Design the middle one of three nested shafts in a robot forearm. A belt pulley drives it at the rear, and it turns a mitre gear at the front. A thinner rod runs through it at its own speed.

From z = 0 at the gear's cone apex, towards the rear:
- Mitre gear, bore 16.98, z = 12.5 to 30, set screw at 25.6.
- Ball bearings 17 × 30 × 7 at z = 30 to 37 and 48 to 55, and a third at 598 to 605.
- Clamp pulley, bore 17, z = 608 to 631.
- Inside, three bearings of 12 mm outside diameter must slide lengthways between z = 37 and 619. A 12 mm seal sits at z = 14 to 17.
- Outside, a reducer's hub of 25 mm bore surrounds it from z = 58 to 122, and a tube of 28 mm bore from there to 606.
- Speed 5,200 rpm, peak torque 0.62 N m. The rod and its fittings weigh 0.43 kg per metre.
- 1,500 a year.

The small bearings inside have to slide, so the bore matters most. Honed tube gives 12.02 mm over the whole length, and only the two ends need turning.

The body is 20 mm outside. That leaves a 4 mm wall, shoulders 1.5 mm high for the bearings at z = 55 and 598, and 4 mm of air to the tube around it, or 2.5 mm in the reducer's hub. Between its bearings the bare tube whirls near 9,300 rpm. With the rod's mass it is about 8,200, still above 5,200.

The shoulders set that diameter. An 18 mm body would turn fast enough, but its shoulders are only 0.5 mm high. A 0.2 mm chamfer and the 0.3 mm corner of the bearing's ring use up all of that, so the ring has no flat face to seat on. These bearings need a shoulder of at least 19 mm diameter. At 20 mm, with a 0.3 mm chamfer, 0.9 mm of flat face is left.

The bearing seats are 17.008 mm for a light press fit. The same diameter runs on under the gear, whose 16.98 bore is shrunk on, and a flat 0.7 mm deep gives its set screw a seat. The last 25 mm are 16.98, so that the rear bearing passes over them freely and the pulley slides on before it is clamped.

CAD program (build123d, mm):

```python
"""A5 tube."""

import math
from typing import NamedTuple
from build123d import *

class Turned(NamedTuple):
    """A piece of revolution about z. Steps and grooves are (diameter, from, to)."""

    outer: list
    inner: list = ()
    grooves: list = ()
    edge: float = 0.5


HERE = Location()
FOREARM = 620
B6903 = (17, 30, 7)
MR128 = (8, 12, 3.5)
A5_PULLEY_Y = 146
A4_TUBE_REAR = 121
A5_BEARING_Y = A4_TUBE_REAR - B6903[2] - 1
FLAT = 0.7  # depth of the flats that set screws bear on
A5_STATION = 135
BEVEL_SCREW_Z = 25.6
JOURNAL = 17.008
SHAFT_START = 13
A5_TUBE_END = FOREARM + A5_PULLEY_Y - A5_STATION
A5_TUBE_SEAT = FOREARM + A5_BEARING_Y - A5_STATION
A5_TUBE = Turned([(JOURNAL, SHAFT_START, 55), (20, 55, A5_TUBE_SEAT), (JOURNAL, A5_TUBE_SEAT, A5_TUBE_SEAT + 8), (16.98, A5_TUBE_SEAT + 8, A5_TUBE_END)], [(MR128[1] + 0.02, SHAFT_START, A5_TUBE_END)], edge=0.3)


def outline(points, at=HERE):
    """A face through points (x, y) or (x, y, corner radius)."""
    clockwise = sum(a[0] * b[1] - a[1] * b[0] for a, b in zip(points, [*points[1:], points[0]])) < 0
    face = Face(Wire.make_polygon([(p[0], p[1], 0) for p in points[:: -1 if clockwise else 1]]))
    for x, y, *radius in points:
        if radius and radius[0]:
            face = face.fillet_2d(radius[0], [min(face.vertices(), key=lambda v: math.hypot(v.X - x, v.Y - y))])
    return (face if face.normal_at().Z > 0 else -face).moved(at)


def half_section(points):
    """A face through points (radius, z), to revolve about z."""
    return outline(points, Plane.XZ.location)


def block(x0, x1, y0, y1, z0, z1, at=HERE):
    return Solid.make_box(abs(x1 - x0), abs(y1 - y0), abs(z1 - z0), Plane(origin=(min(x0, x1), min(y0, y1), min(z0, z1)))).moved(at)


def contour(steps, edge, side=1):
    """Points (radius, z) along turned steps, with their outer edges broken. side -1: a bore."""
    points = []
    for k, (d, z0, z1) in enumerate(steps):
        for z, way, other in ((z0, 1, k - 1), (z1, -1, k + 1)):
            rise = side * (d - steps[other][0]) / 2 if 0 <= other < len(steps) else 10
            c = round(min(edge, 0.4 * rise, 0.4 * (z1 - z0)), 1) if rise > 0 and d else 0
            points += [(d / 2 - side * c, z), (d / 2, z + way * c)][::way] if c else [(d / 2, z)]
    return points


def turned(piece):
    """The half section of a turned piece."""
    inner = contour(piece.inner or [(0, piece.outer[0][1], piece.outer[-1][2])], piece.edge, -1)
    face = half_section(contour(piece.outer, piece.edge) + inner[::-1])
    for d, z0, z1 in piece.grooves:
        face = (face - half_section([(d / 2, z0), (d, z0), (d, z1), (d / 2, z1)])).faces()[0]
    return face


def flat(d, z0, z1, angle=0):
    """What a flat on the +x side takes off a shaft."""
    return block(d / 2 - FLAT, d, -d, d, z0, z1, Rot(0, 0, angle))


BEVEL_FLAT = (BEVEL_SCREW_Z - 3.5, BEVEL_SCREW_Z + 3.5)


def shaft(piece, *cuts):
    with BuildPart() as part:
        revolve(turned(piece), Axis.Z)
        add(list(cuts), mode=Mode.SUBTRACT)
    return part.part


result = shaft(A5_TUBE, flat(B6903[0], *BEVEL_FLAT))
```
